Front of a mains driver, 53 wide and 160 high. X from the left, Y rearward from the face, Z up.

- Body behind: starts at Y 18, walls 2.4. Both sides have windows 8 high at Z 36 and 124, from Y 21.7 to 25. Top and underside have slots from X 9.85 to 18.15, back to Y 23.3. The right side is stepped in by 1.2 as far as Y 19.5. Must come off for service.
- Hinged lid over Z 127.8 and up: pivot Y 8.7, Z 156.3; springy ears 1.5 thick, 3.6 in radius, bores 2.85. A catch 6 wide at X 26.5, on its lower edge, snaps in behind the face. It opens 118° and stays where left.
- Display 42 × 10.4 at X 26.5, Z 145; five 3.5 buttons at 8.25 pitch, Z 134.5. Their board lies at Y 13.5, with 2.2 screws at X 26.5 ± 18, Z 153.8.
- D-sub sockets at X 38.5: Z 63.1 (posts 47.04 apart) and Z 20.5 (24.99).
- Terminals: Z 15 to 117.5, to X 29.6, wired from the left, under a hinged cover. At each end of the cover, by the left edge, a finger with a 0.4 barb snaps outward behind Y 5.9. Earth screws: X 6.5 and 16.2, Z 7.2, on a plate that stands in the face, X 2.8 to 22.6 and 8.6 high.
- Later port: X 31.6 to 46.5, Z 90.7 to 123.2.
- UL 94 V-0. 10,000 a year.

So many openings and clips in one V-0 face call for a moulding. PC-ABS is tough enough for snap hooks. Walls are 2.4 mm, in line with the body's.

- Four hooks with 0.5 mm barbs enter the side windows. Each is free for 6.3 mm and about 1.1 mm thick, so snapping in strains it 1.5 × 1.1 × 0.5 / 6.3² = 2 %. For release, with the mains off and the driver's capacitors discharged, a blade presses the barbs in through the windows, which strains the hooks no more than snapping in. Don't press in the gaps ahead of the body: at most 2.5 mm from the root, that takes 3 × 1.1 × 0.5 / (2.5 × (3 × 6.3 − 2.5)) = 4 %, too much for PC-ABS.
- The face steps back to Y 5.5 above Z 127.5, which gives the lid room over the buttons.
- The lid's pins have shoulders that spread its ears by 0.25 mm; that friction holds the lid.
- Button holes are 4.2 mm. Two bosses carry the display board.
- The terminal bay is open to the left, with two ribs between groups of wires.
- The port is a blank hung on six webs, 1.4 mm wide, to be broken out when needed.

The model, in FreeCAD:

```python
"""Bezel."""

import FreeCAD as App
import Part
from FreeCAD import Vector
from math import cos, radians, sin, tan

DRIVE_W = 53
DRIVE_H = 160
WALL = 2.4
SEAM = 18
LATCH_Z, LATCH_H, LATCH_Y, PRY_Y = (36, 124), 8, (21.7, 25), 15.5
TONGUE_X, TONGUE_L, LAP_T, LAP_L, BARB = (10, 18), 5, 1.2, 1.5, 0.5
STEP_Z, STEP_Y = 127.5, 5.5
PIVOT, PIVOT_D, EAR_R, EAR_T, LID_OPEN = (8.7, 156.3), 2.6, 3.6, 1.5, 118
EAR_SPREAD = 0.25
CATCH_W = 6
DIGITS, KEY_PITCH, KEY_Z, KEY_HOLE = 5, 8.25, 134.5, 4.2
DISPLAY_SIZE, DISPLAY_Z = (42, 10.4, 7.5), 145
DISPLAY_BOARD_Y = 13.5
DISPLAY_SCREW = (18, 153.8)
POLES_ON_STRIP = 12
POLE_PITCH = 8.25
POLE_FIRST = 20.9
POLE_FLOOR = 8.3
BAY_X, BAY_Z, BAY_RIBS, BAY_RIB_Y = 29.6, (15, 117.5), (3, 7), 3.6
COVER_PLAY = 0.3
FINGER_BARB = 0.4
NOTCH_Y = 5.9
SOCKET_X = 38.5
CONTROL_SOCKET = (63.1, 47.04)  # height of its middle, span of its posts: DB-25 to IEC 60807
ENCODER_SOCKET = (20.5, 24.99)  # DE-15 to IEC 60807
BLANK_X, BLANK_Z = (31.6, 46.5), (90.7, 123.2)
EARTH_Z = 7.2
EARTH_PLATE = (2.8, 8.6)
PLATE_X = (22.6, 27.6)


def turned(point, angle):
    x, y = point
    return x * cos(radians(angle)) - y * sin(radians(angle)), x * sin(radians(angle)) + y * cos(radians(angle))


KEYS_X = [DRIVE_W / 2 + KEY_PITCH * (k - (DIGITS - 1) / 2) for k in range(DIGITS)]
BARRIERS_Z = [POLE_FIRST + POLE_PITCH * (k - 0.5) for k in range(POLES_ON_STRIP + 1)]
BAY_ENDS = list(zip(BAY_Z, (1, -1)))  # each with the way inward


def outline(points, plane):
    """A face of a polygon; a third number rounds that corner."""
    places = [plane(*p[:2]) for p in points]
    corners = []
    for k, corner in enumerate(places):
        if len(points[k]) > 2:
            radius = points[k][2]
            a = (places[k - 1] - corner).normalize()
            b = (places[(k + 1) % len(places)] - corner).normalize()
            half_angle = a.getAngle(b) / 2
            reach = radius / tan(half_angle)
            middle = corner + (a + b).normalize() * (radius / sin(half_angle) - radius)
            corners.append((corner + a * reach, middle, corner + b * reach))
        else:
            corners.append((corner, None, corner))
    edges = []
    for k, (start, middle, end) in enumerate(corners):
        edges.append(Part.LineSegment(corners[k - 1][2], start).toShape())
        if middle is not None:
            edges.append(Part.Arc(start, middle, end).toShape())
    return Part.Face(Part.Wire(edges))


def oblong(u0, u1, v0, v1, *radius):
    return [(u0, v0, *radius), (u1, v0, *radius), (u1, v1, *radius), (u0, v1, *radius)]


def at_x(x):
    """A plane across X, drawn in Y and Z."""
    return lambda u, v: Vector(x, u, v)


def at_y(y):
    """A plane across Y, drawn in X and Z."""
    return lambda u, v: Vector(u, y, v)


def at_z(z):
    return lambda u, v: Vector(u, v, z)


def block(x0, x1, y0, y1, z0, z1):
    return Part.makeBox(abs(x1 - x0), y1 - y0, z1 - z0, Vector(min(x0, x1), y0, z0))


def tapered(x0, x1, z0, z1, y0, y1, taper):
    """A block that narrows from y0 to y1."""
    d = abs(y1 - y0) * tan(radians(taper))
    root = outline(oblong(x0, x1, z0, z1), at_y(y0)).OuterWire
    end = outline(oblong(x0 + d, x1 - d, z0 + d, z1 - d), at_y(y1)).OuterWire
    return Part.makeLoft([root, end], True, True)


def bezel_body(inset):
    """The bezel's outside, or the room inside it, which is open to the rear."""
    lean, back = 0.17, SEAM + bool(inset)
    side = [(inset, inset + lean), (back, inset), (back, DRIVE_H - inset), (STEP_Y + inset, DRIVE_H - inset - lean * 0.7), (STEP_Y + inset, STEP_Z - inset), (inset, STEP_Z - inset - 0.1)]
    body = outline(side, at_x(0)).extrude(Vector(DRIVE_W, 0, 0))
    if inset:
        plan = [(inset + lean, 0), (DRIVE_W - inset - lean, 0), (DRIVE_W - inset, back), (inset, back)]
        body = body.common(outline(plan, at_z(0)).extrude(Vector(0, 0, DRIVE_H)))
        for x0, x1 in ((0, EAR_T + 2.4), (DRIVE_W, DRIVE_W - EAR_T - 2.4)):  # the wall steps in behind the lid's ears
            lean_in = 0.12 if x1 > x0 else -0.12
            step = [(x0, 0), (x1 + lean_in, 0), (x1, SEAM - 1.5), (x0, SEAM - 1.5)]
            body = body.cut(outline(step, at_z(PIVOT[1] - EAR_R - 3)).extrude(Vector(0, 0, 12)))
    else:
        body = body.makeFillet(0.8, [e for e in body.Edges if e.CenterOfMass.y < 0.01])
    return body


def finger_notch(end, inward):
    """The limits of the notch at one end of the terminal bay."""
    return -1, WALL + 0.2, NOTCH_Y, POLE_FLOOR, *sorted((end, end - inward * (FINGER_BARB + COVER_PLAY)))


y, z = PIVOT
stop = [turned(p, -LID_OPEN) for p in ((0, EAR_R), (-9, EAR_R))]
ear_well = [(STEP_Y - 1, z - 5.2), (y + 4.6, z - 5.2, 4.2), (y + 4.6, z + 0.9), *[(y + a, z + b) for a, b in stop[1:]], (STEP_Y - 1, DRIVE_H + 3)]
catch, tip, half = LATCH_Y[0] + 0.1, LATCH_Y[1] - 0.2, LATCH_H / 2 - 1.4

arm = [(-0.2, 1), (1.5, 1), (1, tip), (0.3, tip), (-BARB, catch + 0.5), (-BARB, catch), (0.1, catch), (0.1, PRY_Y, 0.25), (-0.2, PRY_Y)]
hook = outline([(WALL + a, *rest) for a, *rest in arm], at_z(-LATCH_H)).extrude(Vector(0, 0, 2 * LATCH_H))
hook_side = [(0, -half - 0.3), (tip, -half), (tip, half), (0, half + 0.3)]
hook = hook.common(outline(hook_side, at_x(-2 * WALL)).extrude(Vector(4 * WALL, 0, 0)))

# its shoulder spreads the lid's ear, whose friction keeps the lid where it is put
shoulder, r = EAR_T - EAR_SPREAD, PIVOT_D / 2
pin_profile = [(0, 0.1), (r - 0.4, 0.1), (r, 0.5), (r, shoulder), (EAR_R - 0.6, shoulder), (EAR_R - 0.3, EAR_T + 0.15), (0, EAR_T + 0.15)]
pin = outline(pin_profile, at_y(0)).revolve(Vector(0, 0, 0), Vector(0, 0, 1), 360)

bezel = bezel_body(0).cut(bezel_body(WALL))
bezel = bezel.fuse(tapered(DRIVE_W - LAP_T + 0.02, DRIVE_W, 0.2, DRIVE_H - 0.2, SEAM, SEAM + LAP_L - 0.1, 1))  # laps over the step in the body's right side
for x, way in ((0, 1), (DRIVE_W, -1)):
    bezel = bezel.cut(outline(ear_well, at_x(x)).extrude(Vector(way * (EAR_T + 0.15), 0, 0)))
    bezel = bezel.fuse(pin.rotated(Vector(0, 0, 0), Vector(0, 1, 0), 90 * way).translated(Vector(x, y, z)))
    for mid in LATCH_Z:
        bezel = bezel.cut(block(x, x + way * (WALL + 0.1), PRY_Y, SEAM + LAP_L, mid - LATCH_H / 2 - 0.3, mid + LATCH_H / 2 + 0.3))
        bezel = bezel.fuse(hook.rotated(Vector(0, 0, 0), Vector(0, 1, 0), 90 - 90 * way).translated(Vector(x, 0, mid)))
for z0 in (0.1, DRIVE_H - WALL + 0.1):
    bezel = bezel.fuse(tapered(*TONGUE_X, z0, z0 + WALL - 0.2, SEAM, SEAM + TONGUE_L, 1))
bezel = bezel.removeSplitter()

# terminal bay, open to the left for the wires, with a rib between each group of poles
bezel = bezel.cut(block(-1, BAY_X, -1, WALL + 0.01, *BAY_Z))
bezel = bezel.cut(block(-1, WALL + 2, 0, POLE_FLOOR, *BAY_Z))
for end, inward in BAY_ENDS:
    bezel = bezel.cut(block(*finger_notch(end, inward)))
for k in BAY_RIBS:
    bezel = bezel.fuse(tapered(0.2, WALL, BARRIERS_Z[k] - 0.7, BARRIERS_Z[k] + 0.7, POLE_FLOOR, BAY_RIB_Y, 1.5))
bezel = bezel.cut(block(WALL + 0.17, PLATE_X[0] + 0.6, -1, WALL, WALL + 0.17, EARTH_Z + EARTH_PLATE[1] / 2 + 0.5))
for mid, span in (CONTROL_SOCKET, ENCODER_SOCKET):
    opening = outline(oblong(SOCKET_X - 5.2, SOCKET_X + 5.2, mid - span / 2 + 1, mid + span / 2 - 1, 1), at_y(0))
    bezel = bezel.cut(opening.extrude(Vector(0, WALL, 0)))
    left, right, low, high = SOCKET_X - 2.9, SOCKET_X + 2.9, mid - span / 2, mid + span / 2
    slot = Part.Wire([
        Part.LineSegment(Vector(right, 0, low), Vector(right, 0, high)).toShape(),
        Part.Arc(Vector(right, 0, high), Vector(SOCKET_X, 0, high + 2.9), Vector(left, 0, high)).toShape(),
        Part.LineSegment(Vector(left, 0, high), Vector(left, 0, low)).toShape(),
        Part.Arc(Vector(left, 0, low), Vector(SOCKET_X, 0, low - 2.9), Vector(right, 0, low)).toShape(),
    ])
    bezel = bezel.cut(Part.Face(slot).extrude(Vector(0, WALL, 0)))

# communication port: a blank that hangs on six webs
bezel = bezel.cut(block(*BLANK_X, 0, WALL, *BLANK_Z))
bezel = bezel.fuse(block(BLANK_X[0] + 1.3, BLANK_X[1] - 1.3, 0.7, WALL, BLANK_Z[0] + 1.3, BLANK_Z[1] - 1.3))
middle = sum(BLANK_X) / 2
bezel = bezel.fuse(block(middle - 0.7, middle + 0.7, 1, WALL, *BLANK_Z))
for web in (BLANK_Z[0] + 9, BLANK_Z[1] - 9):
    bezel = bezel.fuse(block(*BLANK_X, 1, WALL, web - 0.7, web + 0.7))
bezel = bezel.removeSplitter()

w, h, _ = DISPLAY_SIZE
bezel = bezel.cut(block((DRIVE_W - w) / 2 - 0.25, (DRIVE_W + w) / 2 + 0.25, STEP_Y, STEP_Y + WALL, DISPLAY_Z - h / 2 - 0.25, DISPLAY_Z + h / 2 + 0.25))
for x in KEYS_X:
    bezel = bezel.cut(Part.makeCylinder(KEY_HOLE / 2, WALL, Vector(x, STEP_Y, KEY_Z), Vector(0, 1, 0)))
bezel = bezel.cut(block((DRIVE_W - CATCH_W) / 2 - 0.3, (DRIVE_W + CATCH_W) / 2 + 0.3, STEP_Y, STEP_Y + WALL, STEP_Z + 0.1, STEP_Z + 2.4))
bosses = [Vector(DRIVE_W / 2 + side * DISPLAY_SCREW[0], DISPLAY_BOARD_Y, DISPLAY_SCREW[1]) for side in (-1, 1)]
boss_l = DISPLAY_BOARD_Y - STEP_Y - WALL
for boss in bosses:
    bezel = bezel.fuse(Part.makeCone(2.3, 2.3 + boss_l * tan(radians(1)), boss_l, boss, Vector(0, -1, 0)))
    bezel = bezel.cut(Part.makeCone(0.9, 0.9 - 6.2 * tan(radians(0.5)), 6.2, boss, Vector(0, -1, 0)))

result = bezel.removeSplitter()
Part.show(result)
```
